Each drive wheel of a 600 kg rack carrier needs a running surface that grips concrete and leaves no marks.

- Wheel rim: plain cylinder, 156 mm across and 45 mm wide, aluminium.
- The axle runs 95 mm above the floor.
- Load on one wheel: up to 2.2 kN.
- Driving torque: up to 67 N m, both ways.
- Speed: up to 2 m/s, indoors on dry, dusty concrete. The robot often turns on the spot.
- A hard stop needs a friction of 0.37.
- Nothing may stand out past the rim's side faces.
- 600 a year, two for each robot.

An axle at 95 mm makes the wheel 190 mm across, so 17 mm of tread fits round the rim. I choose a polyurethane rubber of 93 Shore A. It is hard enough to carry 2.2 kN on a narrow wheel, yet still grips. Its friction on a dusty floor has to be tested against the 0.37.

The tread is poured round the blasted and primed rim and cured in a shut mould, so the bond needs no groove or key. The peak torque asks little of it: 67,000 / 78 = 860 N over 22,000 mm² is 0.04 MPa.

The sides are flush with the rim. Both outer edges have a 4 mm radius, because turning on the spot scrubs the corners first. That leaves 37 mm of flat width, or about 60 N per millimetre.

The model, in CadQuery:

```python
"""Tread."""

import cadquery as cq

WHEEL_D = 190
WHEEL_W = 45
RIM_D = 156

result = (
    cq.Workplane("XY")
    .circle(WHEEL_D / 2)
    .extrude(WHEEL_W)
    .edges()
    .fillet(4)
    .cut(cq.Workplane("XY").circle(RIM_D / 2).extrude(WHEEL_W))
)
```
